- Line the iron body of a DN80 butterfly valve, so that the closed disc stops water from either side, even with one pipe removed. Seal both pipe joints as well, without separate gaskets.
- Datum: the crossing of pipe and stem axes.
- Body: 92 mm bore. Each end has a 126 mm recess, its floor 53.5 mm and its iron rim 56 mm from the datum.
- Pipe flanges: flat faces, nominally 57 mm from the datum.
- Disc: 78 mm across, with a rounded 5 mm rim and flat 29 mm hubs 36 mm above and below. It is pushed in along the pipe, and may close 5° off square.
- Stem: 18 mm above the disc, 14 mm below.
- Water at 16 bar and up to 100 °C; shell test 24 bar; 100,000 cycles.
- 3,000 a year.

With one pipe off, nothing clamps the lining at that end. I therefore mould it in the body and vulcanise it to the iron. EPDM suits hot water.

The bore is 76.4 mm, so the disc squeezes 7.8 mm of rubber by 0.8 mm, about a tenth. This band is 8 mm wide. Closing 5° off square shifts the rim 39 × sin 5° = 3.4 mm, which is still on it. Beyond the band the bore widens to 85 mm at the ends, so that the mould plugs draw and the disc can enter.

Flats 34.8 mm above and below the datum are pressed 1.2 mm by the hubs, which stops water before the stem holes. Their sloping flanks let the hubs ride up. The stem holes are 16.4 and 12.4 mm, so the rubber grips the stem.

The end flanges stand 1 mm proud of the iron. Four ribs, 0.5 mm high, meet each pipe first.

The model, in OpenSCAD:

```openscad
// Seat.

$fn = 144;

FACE_TO_FACE = 114;
LINING_D = 92;
SEAT_D = 126;
SEAT_T = 3.5;
SEAT_MOUTH = 85;
SEAT_RIBS = [45, 49.5, 54, 58.5];
SQUEEZE = 0.8;      // a tenth of the seat under the rim
HUB_SQUEEZE = 1.2;  // and under the hubs
DISC_D = 78;
DISC_H = 72;
STEM_D = 18;
TAIL_D = 14;

end = FACE_TO_FACE / 2;
flat = DISC_H / 2 - HUB_SQUEEZE;

// rounded lip of the mouth
lip_r = 1;
lean = atan((SEAT_MOUTH / 2 - DISC_D / 2 - 1) / (end - 12));
lip = [SEAT_MOUTH / 2 - lip_r * tan(lean) + lip_r / cos(lean), end - lip_r];
lip_steps = 6;

// Half of the seat's section: radius along x, distance from the middle along y.
module half_section() {
    polygon(concat(
        [[DISC_D / 2 - SQUEEZE, 0], [DISC_D / 2 - SQUEEZE, 4], [DISC_D / 2 + 1, 12]],
        [for (i = [0 : lip_steps])
            let (a = 180 - lean - i * (90 - lean) / lip_steps)
            lip + lip_r * [cos(a), sin(a)]],
        [[SEAT_D / 2, end], [SEAT_D / 2, end - SEAT_T],
         [LINING_D / 2, end - SEAT_T], [LINING_D / 2, 0]]
    ));
    for (r = SEAT_RIBS)
        translate([r, end - 0.7])
            circle(1.2, $fn = 24);
}

module hub_flats() {
    intersection() {
        for (m = [0, 1])
            mirror([0, 0, m])
                translate([0, 0, flat])
                    cylinder(h = 12, r1 = 16, r2 = 36);
        rotate([90, 0, 0])
            cylinder(h = FACE_TO_FACE, r = LINING_D / 2 - 1, center = true);
    }
}

module seat() {
    difference() {
        union() {
            hub_flats();  // flats that seal the disc's hubs

            rotate([-90, 0, 0])
                rotate_extrude()
                    union() {
                        half_section();
                        mirror([0, 1]) half_section();
                    }

            // pips in line with the stem
            for (y = [-end, end], z = [-1, 1] * (SEAT_RIBS[0] + SEAT_RIBS[1]) / 2)
                translate([0, y, z])
                    rotate([90, 0, 0])
                        cylinder(h = 0.6, r = 2, center = true, $fn = 48);
        }

        // stem above, tail below
        cylinder(h = LINING_D, r = STEM_D / 2 - SQUEEZE);
        mirror([0, 0, 1])
            cylinder(h = LINING_D, r = TAIL_D / 2 - SQUEEZE);
    }
}

seat();
```
